Each of the two small motors in a robot's wrist hangs on a plate, and moving that plate tightens its toothed belt. One design must serve both, so we need 600 a year.

The motor has a 60 mm square flange, a 50 mm pilot 3 mm high, and four 4.5 mm holes on a 70 mm circle at 45°. Its screws come from the motor's side. The plate lies in an aluminium pocket of 98 x 66 mm with 9 mm corners, round a 64 mm square window through which the motor hangs. Four M4 threads in the pocket form a rectangle of 77 mm along the belt by 36 mm across.

The belt runs 12 mm above the pocket's floor, over the screws. Its pull is about 30 N at peak, plus its tension. Allow at least 1 mm of adjustment each way.

Four M4 motor screws have to find their thread in the plate itself. In mild steel 4 mm thick they get one diameter of thread, so no nuts are needed. The plate is cut by laser, tapped and zinc-plated.

Thickness is limited from above: 4 mm of plate and 4 mm of screw head make 8, and the belt runs at 12. The 3 mm pilot also stays within the plate.

It measures 92 x 63 mm with 8 mm corners, which leaves 3 mm at each end of the pocket. Four slots of 7.5 x 4.5 mm give the M4 screws 1.75 mm of movement each way along the belt. The motor's flange has 2 mm on each side in its window, so the slots run out first.

The centre hole is 50.3 mm: a laser-cut edge is close enough, because the belt's tension is set by hand anyway.

The part in build123d (millimetres):

```python
"""Wrist motor plate."""

import math
from functools import cache
from build123d import *

CLEAR = {3: 3.4, 4: 4.5, 5: 5.5, 6: 6.6, 8: 9, 10: 11, 16: 18}  # ISO 273 medium


def polar(radius, angle, about=(0, 0)):
    return (about[0] + radius * math.cos(math.radians(angle)), about[1] + radius * math.sin(math.radians(angle)))


def circle_of(count, diameter, start=0, about=(0, 0)):
    return [polar(diameter / 2, start + 360 * k / count, about) for k in range(count)]


def corners(width, height, about=(0, 0)):
    return [(about[0] + a * width / 2, about[1] + b * height / 2) for a, b in ((1, 1), (-1, 1), (-1, -1), (1, -1))]


def way(side):
    """The unit vector of a side, such as "-X"."""
    return Vector(*((side[-1] == axis) * (-1 if side[0] == "-" else 1) for axis in "XYZ"))


def plane(axis, level):
    """The sketch plane square to an axis; its coordinates are the two other axes, in the order x, y, z."""
    return {"X": Plane.YZ.offset(level), "Y": Plane.XZ.offset(-level), "Z": Plane.XY.offset(level)}[axis[-1]]


def disc(diameter, at=(0, 0)):
    with BuildSketch(mode=Mode.PRIVATE) as sketch:
        with Locations(at):
            Circle(diameter / 2)
    return sketch.sketch


def pad(axis, sketch, start, end, draft=0, edge=0, mode=Mode.ADD):
    """Extrudes a sketch along an axis from start to end, with draft, and rounds its far edge."""
    along = way(axis) * (1 if end > start else -1)
    face = (plane(axis, start) * sketch).face()
    with BuildPart(mode=Mode.PRIVATE) as feature:
        extrude(face if face.normal_at().dot(along) > 0 else -face, abs(end - start), taper=draft)
        if edge:
            fillet(feature.faces().sort_by(Axis((0, 0, 0), along))[-1].edges(), edge)
    add(feature.part, mode=mode)


SMALL_PILOT = 50
SMALL_PCD = 70
WRIST_PLATE = 4
PLATE_SCREWS = (77, 36)  # about each wrist motor
MOTOR_PLATE_SIZE, MOTOR_SLOT = (92, 63, 8), 7.5


def motor_plate_outline(pilot, holes):
    w, h, r = MOTOR_PLATE_SIZE
    with BuildSketch(mode=Mode.PRIVATE) as sketch:
        RectangleRounded(w, h, r)
        Circle(pilot / 2, mode=Mode.SUBTRACT)
        with Locations(*corners(*PLATE_SCREWS)):
            SlotOverall(MOTOR_SLOT, CLEAR[4], mode=Mode.SUBTRACT)
        for at in holes:
            add(disc(4, at), mode=Mode.SUBTRACT)
    return sketch.sketch


@cache
def make_wrist_motor_plate():
    with BuildPart() as part:
        pad("Z", motor_plate_outline(SMALL_PILOT + 0.3, circle_of(4, SMALL_PCD, 45)), 0, WRIST_PLATE)
    return part.part


result = make_wrist_motor_plate()
```
